We need the moving block of a probe slide: it travels along a beam and carries a vertical lift. Measure x out from the beam's front face, y along the beam from your part's middle, and z from the beam's mid-height.

- Two 12 mm guide shafts run along y at x = 12, z = ±33.
- A ball screw runs along y at x = 16, z = 0. Its nut is 22 mm across and 36 mm long, and pushes with up to 300 N. An M4 screw from the beam's side locks it halfway along.
- Four vertical 12 mm lift rods slide at x = 38 and 88, y = ±30.
- The lift's motor, 42 mm across and 26 mm high, hangs from z = 42 at x = 63, y = 0, on M3 screws at y = ±17. A 20 mm tube rises below it.
- A 10 mm connector enters from the beam's side at y = -12, z = 13.5.
- The beam's front face is 100 mm high. A flush cover fills its middle up to z = ±38.5, and nothing may bear on that.

The end stops are 556 mm apart, and at least 400 mm of travel is wanted. Probe drag tips the block toward the beam. It works in rain; 40 a year.

Length along the beam buys guidance but costs travel. At 100 mm the block still travels 456 mm, and the 20 mm bushes at its two ends sit 80 mm apart between centres. The same 100 mm in height guides the lift rods equally well, so the part becomes a cube.

It is milled from 6061 on five sides. Each pair of bushes in line shares a 14 mm bore, reamed in one pass, because misaligned bushes would bind.

The motor hangs in a pocket open below, under an 8 mm roof. Its 14 mm corner radii leave at least 2.7 mm of wall round the rods' bushes. A second, narrower pocket runs almost the full width and only saves weight.

The back stands 1 mm off the beam. Four shallow 8 mm seats at its corners take polymer glides, which bear on the beam when drag tips the block. The nut slides into a 22 mm bore, and a small M4 thread behind it, drawn as a plain 4 mm hole, holds the locking screw.

CAD program (build123d, mm):

```python
"""Carriage. Origin in its middle."""

from collections import namedtuple
from math import acos, sin, sqrt, tan
from build123d import *

BEAM_X = 426
BEAM_T = 14
GUIDE_X = 19
GUIDE_Z = 33
SCREW_X = 23
PLUG_Y = -12
PLUG_Z = 13.5
BLOCK = 100
BLOCK_X = BEAM_X + BEAM_T / 2 + 1 + BLOCK / 2
GLIDES, GLIDE_D, GLIDE_DEPTH = [(y, z) for y in (-38, 38) for z in (-43, 43)], 8, 3  # they bear on the beam when the probes tilt the carriage
LIFT_X = 12
LIFT_RODS = [(LIFT_X + x, y) for x in (-25, 25) for y in (-30, 30)]
LIFT_CEILING = 42
PITCH = {2: 0.4, 2.5: 0.45, 3: 0.5, 4: 0.7, 5: 0.8, 6: 1, 8: 1.25, 10: 1.5, 12: 1.75}
UP = (Align.CENTER, Align.CENTER, Align.MIN)
CUT = Mode.SUBTRACT
X, Y, Z = Vector(1, 0, 0), Vector(0, 1, 0), Vector(0, 0, 1)
PLAN = Plane.XY
SIDE = Plane.XZ
Bow = namedtuple("Bow", "u v radius")  # a corner that is reached on an arc; a positive radius turns left


def frame(origin, z=Z, x=None):
    """A place whose z points out of a face."""
    return Location(Plane(origin, x_dir=x or (Y if abs(Vector(z).X) > 0.99 else X), z_dir=z))


def outline(points, plane=PLAN):
    """A closed sketch. A third number rounds that corner, or chamfers it if it is negative."""
    flat, corners, edges = [Vector(p[0], p[1]) for p in points], [], []
    for k, p in enumerate(points):
        here, size = flat[k], p[2] if len(p) > 2 and not isinstance(p, Bow) else 0
        back, on = (flat[k - 1] - here).normalized(), (flat[(k + 1) % len(flat)] - here).normalized()
        half = acos(max(-1, min(1, back.dot(on)))) / 2
        reach = size / tan(half) if size > 0 else -size
        middle = here + (back + on).normalized() * (size / sin(half) - size) if size > 0 else None
        corners.append((here + back * reach, middle, here + on * reach))
    for k, (start, middle, end) in enumerate(corners):
        last = corners[k - 1][2]
        if isinstance(points[k], Bow):
            chord, r = start - last, points[k].radius
            rise = (abs(r) - sqrt(r * r - chord.length**2 / 4)) * r / abs(r)
            edges.append(Edge.make_three_point_arc(last, (last + start) / 2 + chord.normalized().cross(Z) * rise, start))
        elif (start - last).length > 1e-6:
            edges.append(Edge.make_line(last, start))
        if (end - start).length > 1e-6:
            edges.append(Edge.make_line(start, end) if middle is None else Edge.make_three_point_arc(start, middle, end))
    return plane * Face(Wire(edges))


def rect(u0, u1, v0, v1, r=0):
    return [(u0, v0, r), (u1, v0, r), (u1, v1, r), (u0, v1, r)]


def prism(points, plane, start, end, mode=Mode.ADD):
    """Extrudes a sketch from start to end along z (PLAN) or y (SIDE)."""
    way = Y if plane is SIDE else plane.z_dir
    extrude(outline(points, plane).moved(Pos(way * start)), end - start, dir=way, mode=mode)


def disc(d, z0, z1, mode=Mode.ADD):
    with Locations((0, 0, z0)):
        Cylinder(d / 2, z1 - z0, align=UP, mode=mode)


def hole(*profile):
    """Cuts a round hole of (radius, depth) at each of the current places."""
    add(Solid.revolve(outline([(0, -profile[0][1]), *[(r, -depth) for r, depth in profile], (0, -profile[-1][1])], SIDE), 360, Axis.Z), mode=CUT)


def drill(d, depth):
    disc(d, -depth, 0, CUT)


def lead_in(d):
    hole((d / 2 + 0.5, 0), (d / 2 - 0.5, 1))


def seat(d, depth):
    """A bore for a fit, with its lead-in."""
    hole((d / 2 + 0.5, 0), (d / 2, 0.5), (d / 2, depth))


def tap(d, depth):
    """A blind thread, and the drilled hole under it."""
    core = (d - PITCH[d]) / 2
    hole((d / 2, 0), (d / 2, depth), (core, depth), (core, depth + 2 * PITCH[d]))


def spots(points, z=0):
    return Locations(*[(u, v, z) for u, v in points])


def under(points, z):
    """Places on a face that looks down."""
    return [frame((u, v, z), -Z) for u, v in points]


BUSH_D = 14
CARRIAGE_BACK = BEAM_X - BLOCK_X  # the beam's middle, seen from the carriage
LIFT_MOTOR_SCREWS = [(LIFT_X, -17), (LIFT_X, 17)]

half = BLOCK / 2
with BuildPart() as part:
    Box(BLOCK, BLOCK, BLOCK)
    with spots(LIFT_RODS, half):
        seat(BUSH_D, BLOCK)
    with Locations(*under(LIFT_RODS, -half)):
        lead_in(BUSH_D)
    for s in (-1, 1):
        with Locations(*[frame((CARRIAGE_BACK + GUIDE_X, s * half, z), Y * s) for z in (-GUIDE_Z, GUIDE_Z)]):
            seat(BUSH_D, half)
    with Locations(frame((CARRIAGE_BACK + SCREW_X, half, 0), Y)):
        seat(22, 36)
        drill(13, BLOCK)
    prism(rect(LIFT_X - 27, LIFT_X + 30, -22, 22, 14), PLAN, -half, LIFT_CEILING, CUT)  # room of the lift's motor
    prism(rect(LIFT_X - 15, LIFT_X + 15, 5 - half, half - 5, 11), PLAN, -half, LIFT_CEILING, CUT)  # it saves weight
    with Locations(*under(LIFT_MOTOR_SCREWS, LIFT_CEILING)):
        tap(3, 5)
    with Locations(frame((-half, half - 18, 0), -X)):
        drill(4, 5)
    with Locations(*[frame((-half, y, z), -X) for y, z in GLIDES]):
        seat(GLIDE_D, GLIDE_DEPTH)
    with Locations(frame((-half, PLUG_Y, PLUG_Z), -X)):
        drill(10, half + LIFT_X - 22)

result = part.part
```
